A rounded guard is wanted for the left shoulder of a small humanoid, over the drive that lifts the arm sideways. That drive is 44 mm square and 41 mm long, with its axis front to back. The guard moves with it, from 5° inward to 150° outward. A saddle arm lies on the drive's outer side: its outer face is 26 mm out from the axis, its top edge 1 mm below the axis, and M2 threads in it lie 4.5 mm below the axis, 7 mm forward and back of the middle. The fork's cheeks stand 23 mm in front of the middle and behind it; with their covers they are rounded to 21.5 mm about the axis and run inward 43 mm high. Inward, a fixed collar begins 36.5 mm from the axis, and the guard's top turns past it. The upper arm's cover starts 31.8 mm below the axis. Knocks from falls are the only load; 150 a year.

As the arm rises, the top of the guard turns toward the fixed collar, so I keep its crown to a radius of about 34 mm, against the 36.5 mm available. The skin is lofted from a section 67 mm wide at the bottom to a small crown 32.5 mm above the axis. It ends 0.6 mm above the upper arm's cover.

The fork needs the front and back, so there the hood is cut flat at 22.4 mm from the middle, 0.6 mm inside the cheeks. Only its low outer corners stand out further, to 24.4 mm; with the arm at 150° they are still about 0.6 mm above the covered cheeks. Inward and below it is open, and slides on from outside.

Two M2 cap screws go into the saddle arm through posts with 2.6 mm floors, their heads sunk below the skin.

The walls are 2 mm of PA12, printed in powder. The doubly curved skin and the inner posts then need no tool, and nylon stands knocks well. Along the saddle arm's two upright edges the walls thin to 1.1 mm, and to about 1 mm at the top of those edges, with the arm's metal close behind them.

The part in FreeCAD (millimetres):

```python
"""Left shoulder hood."""

import math
import FreeCAD as App
import Part
from FreeCAD import Vector

CLEAR = {2: 2.4, 2.5: 2.9, 3: 3.4, 4: 4.5}
COUNTERBORE = {2: 4.3, 2.5: 5, 3: 6, 4: 8}

ARM_SIDE = 44
ARM_LENGTH = 41
ARM_CHEEK = 4
SHOULDER_BASE = 9.5
HOOD_HOLES = ((-7, 27), (7, 27))
HOOD_SEAT = 2.6
WALL = 2
ARM_SEAM = -31.8
HOOD_SKIN = [(ARM_SEAM + 0.6, -33.5, 33.5, -27.5, 27.5, 3), (-10, -33.5, 33.5, -27.5, 27.5, 3), (4, -33, 33, -27.5, 27.5, 3), (15, -30, 30, -27, 27, 3), (24, -24, 24, -26, 26, 3), (30, -14, 14, -23, 23, 3), (32.5, -4, 4, -17, 17, 3)]
X = Vector(1, 0, 0)


def block(x0, x1, y0, y1, z0, z1):
    return Part.makeBox(x1 - x0, y1 - y0, z1 - z0, Vector(x0, y0, z0))


def recessed(seats, clear, head, depth, above):
    """Screw holes under the seats of their heads, and room for the heads above."""
    holes = [Part.makeCylinder(clear / 2, depth, seat - X * depth, X) for seat in seats]
    return holes + [Part.makeCylinder(head / 2, above, seat, X) for seat in seats]


def prism(points, start, end):
    """An outline of (x, z) points, extruded from y = start to y = end."""
    corners = [Vector(x, start, z) for x, z in points]
    return Part.Face(Part.makePolygon(corners + corners[:1])).extrude(Vector(0, end - start, 0))


def spline(points, first, last):
    """A cubic curve through points at parameters 0, 1, 2..., with the given end derivatives."""
    spans = len(points) - 1
    offsets, factors = [points[0] + first * (1 / 3)], [0]
    for k in range(1, spans):
        before = 1 / 4 if k == 1 else 1 / 6
        after = 1 / 4 if k == spans - 1 else 1 / 6
        pivot = 1 - before - after - before * factors[-1]
        offsets.append((points[k] - offsets[-1] * before) * (1 / pivot))
        factors.append(after / pivot)
    poles = [points[-1] - last * (1 / 3), points[-1]]
    for k in range(spans - 1, 0, -1):
        poles = [offsets[k] - poles[0] * factors[k]] + poles
    poles = [points[0], offsets[0]] + poles
    curve = Part.BSplineCurve()
    curve.buildFromPolesMultsKnots(poles, [4] + [1] * (spans - 1) + [4], [float(k) for k in range(spans + 1)], False, 3)
    return curve.toShape()


def section(z, x0, x1, y0, y1, n):
    """The outline across Z at z: x0 to x1 wide, y0 to y1 deep. n: 2 an ellipse, 3 full, 6 nearly square."""
    x, y, half, edges = (x0 + x1) / 2, (y0 + y1) / 2, (x1 - x0) / 2, []
    for depth in (y1 - y, y0 - y):
        fine = []
        for k in range(401):
            t = k * math.pi / 400
            rise = math.sin(t) ** (2 / n) if 0 < k < 400 else 0
            fine.append(Vector(x + half * math.copysign(abs(math.cos(t)) ** (2 / n), math.cos(t)), y + depth * rise, z))
        run = [0]
        for a, b in zip(fine, fine[1:]):
            run.append(run[-1] + (b - a).Length)
        points, i = [fine[0]], 0
        for k in range(1, 12):
            s = run[-1] * k / 12
            while run[i + 1] <= s:
                i += 1
            points.append(fine[i] + (fine[i + 1] - fine[i]) * ((s - run[i]) / (run[i + 1] - run[i])))
        points.append(fine[-1])
        way = Vector(0, math.copysign(run[-1] / 12, depth), 0)
        edges.append(spline(points, way, way * -1))
    return Part.Wire(edges)


def even(rows, count):
    """Rows at even steps, on curves that pass through the given ones and never overshoot them."""
    steps = [math.hypot(b[0] - a[0], max(abs(v - u) for u, v in zip(a[1:5], b[1:5]))) for a, b in zip(rows, rows[1:])]
    rates = [[(v - u) / h for u, v in zip(a, b)] for a, b, h in zip(rows, rows[1:], steps)]
    slopes = [rates[0], *([2 * p * q / (p + q) if p * q > 0 else 0 for p, q in zip(a, b)] for a, b in zip(rates, rates[1:])), rates[-1]]
    out = []
    for i in range(count):
        s, k = i * sum(steps) / (count - 1), 0
        while k < len(steps) - 1 and s > steps[k]:
            s, k = s - steps[k], k + 1
        t, h = s / steps[k], steps[k]
        out.append([(1 + 2 * t) * (1 - t) ** 2 * a + t * (1 - t) ** 2 * h * p + t * t * (3 - 2 * t) * b + t * t * (t - 1) * h * q for a, b, p, q in zip(rows[k], rows[k + 1], slopes[k], slopes[k + 1])])
    return out


def skin(rows, wall=0.0, count=15):
    """A smooth solid with flat ends along Z through rows (z, x0, x1, y0, y1, n). With a wall: the room inside it."""
    rows = even(rows, count)
    if wall:
        inner, first, last = [], rows[0][0] + wall, rows[-1][0] - wall
        for k, r in enumerate(rows):
            a, b = rows[max(k - 1, 0)], rows[min(k + 1, count - 1)]
            slopes = [(b[i] - a[i]) / (b[0] - a[0]) for i in range(1, 5)]
            flare = (slopes[1] - slopes[0] + slopes[3] - slopes[2]) / 4
            shift = wall * flare / math.hypot(1, flare)
            spans = [r[i + 1] + s * shift + wall * math.hypot(1, s) * (-1 if i % 2 else 1) for i, s in enumerate(slopes)]
            inner.append((r[0] + shift, *spans, r[5]))
        rows = [(first, *inner[0][1:]), *[r for r in inner[1:-1] if first < r[0] < last], (last, *inner[-1][1:])]
    return Part.makeLoft([section(*r) for r in rows], True, False, False, 8)


def hood_seats():
    return [Vector(ARM_SIDE / 2 + ARM_CHEEK + HOOD_SEAT, y, z - ARM_SIDE / 2 - SHOULDER_BASE) for y, z in HOOD_HOLES]


def shoulder_hood():
    """Over the shoulder roll module; x points outward."""
    half = ARM_SIDE / 2 + 0.4
    part = skin(HOOD_SKIN)
    room = skin(HOOD_SKIN, WALL)
    room = room.common(block(-40, 40, -half + WALL, half - WALL, -40, 40))
    for seat in hood_seats():
        room = room.cut(Part.makeCylinder(7.5 / 2, 20, seat - X * HOOD_SEAT, X))
    part = part.cut(room)
    for s in (-1, 1):
        part = part.cut(prism([(-40, -half), (half + 1, -half), (half + 1, -12), (40, -2), (40, 40), (-40, 40)], s * half, s * 40))
    part = part.cut(prism([(-40, -40), (half, -40), (half, 19.2), (19.2, half), (-40, half)], -40, 40))
    part = part.cut(block(0, ARM_SIDE / 2 + ARM_CHEEK, -ARM_LENGTH / 2 - 0.4, ARM_LENGTH / 2 + 0.4, -40, -0.6))
    for hole in recessed(hood_seats(), CLEAR[2], COUNTERBORE[2], HOOD_SEAT, 12):
        part = part.cut(hole)
    return part.removeSplitter()


result = shoulder_hood()
Part.show(result)
```
